We need a cover for the open channel in the back of a pool cleaner's shell. It also holds the shell's rear end down, and must come off for service.

Datum: centre line y = 0, x forward, z up.
- Channel: 48 mm wide at z 156, 49.5 at z 88. The shell's back curves through (x, z) −60, 134; −68, 112; −82, 97; −102, 90.5; −134, 88.5. Continue that line.
- Shell bridge to press on: top at z 86.3, x −130 to −122.
- Tower face: x −130 at z 0, leaning back 0.75°. Pilot holes for 4.2 mm screws at y ±16, z 65.
- Water nozzle at y 0, z 65, with aiming marks out to 23 mm diameter, to stay visible.
- Latch windows at z 65, out to y ±24.5, to be covered.
- Upright pipe, 32 mm, at x −26; level stem, 13 mm, at z 141. Both sway: leave 2 mm. The stem runs back to x −120 and carries a float, 77 mm across, that unscrews.

Chlorinated water and sun. 60,000 a year.

One piece does both jobs: a curved strip fills the channel, and a flat plate at its foot is screwed to the tower. I mould it in PC, which is tough enough for a thin cover that is taken off and knocked about. It must be a UV-stabilised grade, as plain PC turns brittle in the sun.

The wall is 2.3 mm throughout. PC cracks from a sharp inside corner when it is knocked, so under the strip, where it meets the plate and where it turns into its flat top, the corners have a radius of 1 mm. At the plate that just clears the bridge's rear edge. The strip is about 47 mm wide at the front and 49 at the rear, so it follows the channel's taper with roughly half a millimetre free on each side. Its underside bears on the shell's bridge, and the two screws hold it there.

The plate is 62 mm wide, which covers the latch windows with 6.5 mm to spare. It has two 4.6 mm screw holes and a 23 mm hole that shows the nozzle with all its marks.

At the top the strip forks round the pipe with a 36 mm cut-out. A 17 mm hole passes the stem. Both leave the 2 mm asked for. The stem's hole is closed, so the float is unscrewed before the strip is drawn off to the rear.

The mould opens along x, with the parting on the strip's outer face.

The model, in build123d:

```python
"""Rear strip."""

import math
from build123d import *

DRAFT = 0.75
CLEAR_D = 4.6
TOWER_X = -130
NOZZLE_Z = 65
NOZZLE_SCREW_Y = 16
TOWER = Pos(TOWER_X, 0, 0) * Rot(0, -DRAFT, 0)
SHELL_WALL = 2.3
SADDLE = [(-55, 160), (-60, 134), (-68, 112), (-82, 97), (-102, 90.5), (-134, 88.5)]  # the hollow back under the float
CHANNEL_HALF = 24
STRIP_TOP, STRIP_FRONT, STRIP_FOOT, STRIP_HALF, STRIP_HOLE_D = 156.5, -30, 47, 31, 23
CORNER_R = 1  # inside corners; at the plate it just clears the shell's bridge
PIPE_X = -26
PIPE_D = 32
STEM_Z = 141
STEM_D = 13


def slope(length, angle=DRAFT):
    return length * math.tan(math.radians(angle))


def oblong(x0, x1, y0, y1):
    return [(x0, y0), (x1, y0), (x1, y1), (x0, y1)]


def plan(corners, radii=0, z=0, inset=0):
    """A polygon with round corners at height z, its sides moved in by inset (corners counter-clockwise)."""
    points = [Vector(x, y, z) for x, y in corners]
    radii = radii if isinstance(radii, list) else [radii] * len(points)
    bends = []
    for before, here, after, radius in zip(points[-1:] + points, points, points[1:] + points[:1], radii):
        u, v = (here - before).normalized(), (after - here).normalized()
        here += Vector(-u.Y - v.Y, u.X + v.X) * (inset / (1 + u.dot(v)))
        if radius:
            radius = max(radius - math.copysign(1, u.cross(v).Z) * inset, 0.4)
            half = math.radians(u.get_angle(v)) / 2
            leg = radius * math.tan(half)
            bends.append([here - u * leg, here + (v - u).normalized() * (radius / math.cos(half) - radius), here + v * leg])
        else:
            bends.append([here])
    edges = []
    for bend, following in zip(bends, bends[1:] + bends[:1]):
        if len(bend) > 1:
            edges.append(Edge.make_three_point_arc(*bend))
        edges.append(Edge.make_line(bend[-1], following[0]))
    return Face(Wire(edges))


def turned(points, at=Location(), radii=0):
    """An outline of (radius, height) points, and the axis that it is revolved about."""
    axis = Plane(at)
    return at * Plane.XZ.location * plan(points, radii), Axis(axis.origin, axis.z_dir)


def peg(d, z0, z1, at=Location(), angle=DRAFT):
    """A round peg of diameter d at z0, which narrows toward z1, or widens if the angle is negative."""
    return turned([(0, z0), (d / 2, z0), (d / 2 - slope(abs(z1 - z0), angle), z1), (0, z1)], at)


def facing(origin, way):
    """A place whose z points the given way."""
    return Plane(origin, x_dir=(0, 1, 0) if abs(way[0]) > 0.5 else (1, 0, 0), z_dir=way).location


def saddle(depth=0.0):
    """The curve of the hollow back, moved into the shell by depth."""
    curve = Edge.make_spline([Vector(x, 0, z) for x, z in SADDLE])
    steps = [k / 12 for k in range(13)]
    return [curve @ t + Vector(-(curve % t).Z, 0, (curve % t).X) * depth for t in steps]


def strip_side(inset=0.0):
    """All that lies under and ahead of the rear strip's outer face, moved in by inset."""
    points = saddle(inset)
    plate = [(TOWER * Pos(-SHELL_WALL + inset, 0, z)).position for z in (0, 100)]
    a, b = points[0], points[-1]
    corners = [b, Vector(-150, 0, b.Z - 1), Vector(-150, 0, 0), Vector(0, 0, 0), Vector(0, 0, a.Z), a]
    with BuildSketch(Plane.XZ) as side:
        add(Plane.XZ.to_local_coords(Face(Wire([Edge.make_spline(points), *(Edge.make_line(p, q) for p, q in zip(corners, corners[1:]))]))))
        Polygon((plate[0].X, 0), (10, 0), (10, STRIP_TOP - inset + slope(66)), (-134, STRIP_TOP - inset - slope(78)), (plate[1].X, plate[1].Z), align=None, mode=Mode.INTERSECT)
    return side.sketch


half = CHANNEL_HALF - 0.4
with BuildPart() as strip:
    extrude(strip_side(), 40, both=True)
    extrude(strip_side(SHELL_WALL), 41, both=True, mode=Mode.SUBTRACT)
    extrude(plan([(-140, -half - 0.85), (STRIP_FRONT, -half + 0.2), (STRIP_FRONT, half - 0.2), (-140, half + 0.85)], 0, 70), 100, mode=Mode.INTERSECT)
    # the plate that is screwed to the tower
    plate = TOWER * facing((0, 0, 0), (1, 0, 0))
    extrude(plate * plan(oblong(-STRIP_HALF, STRIP_HALF, STRIP_FOOT, SADDLE[-1][1]), 3), -SHELL_WALL)
    with BuildSketch(Plane(plate)):
        with Locations((0, NOZZLE_Z)):
            Circle(STRIP_HOLE_D / 2)
            with Locations((NOZZLE_SCREW_Y, 0), (-NOZZLE_SCREW_Y, 0)):
                Circle(CLEAR_D / 2)
    extrude(amount=-5, mode=Mode.SUBTRACT)
    revolve(*peg(STEM_D + 4, -10, 10, facing((SADDLE[1][0] + 2, 0, STEM_Z), (1, 0, 0)), 0), mode=Mode.SUBTRACT)
    revolve(*peg(PIPE_D + 4, 150, 165, Pos(PIPE_X, 0), 0), mode=Mode.SUBTRACT)  # clear of the pipe when it sways
    # PC cracks from sharp inside corners: round those under the strip, at the plate and at the flat top
    across = strip.edges().filter_by(Axis.Y).filter_by_position(Axis.X, TOWER_X - 5, PIPE_X - PIPE_D / 2)
    at_plate, at_top = [across.filter_by_position(Axis.Z, z - SHELL_WALL - 0.5, z - SHELL_WALL + 0.5) for z in (SADDLE[-1][1], STRIP_TOP)]
    fillet(at_plate + at_top, CORNER_R)

result = strip.part
```
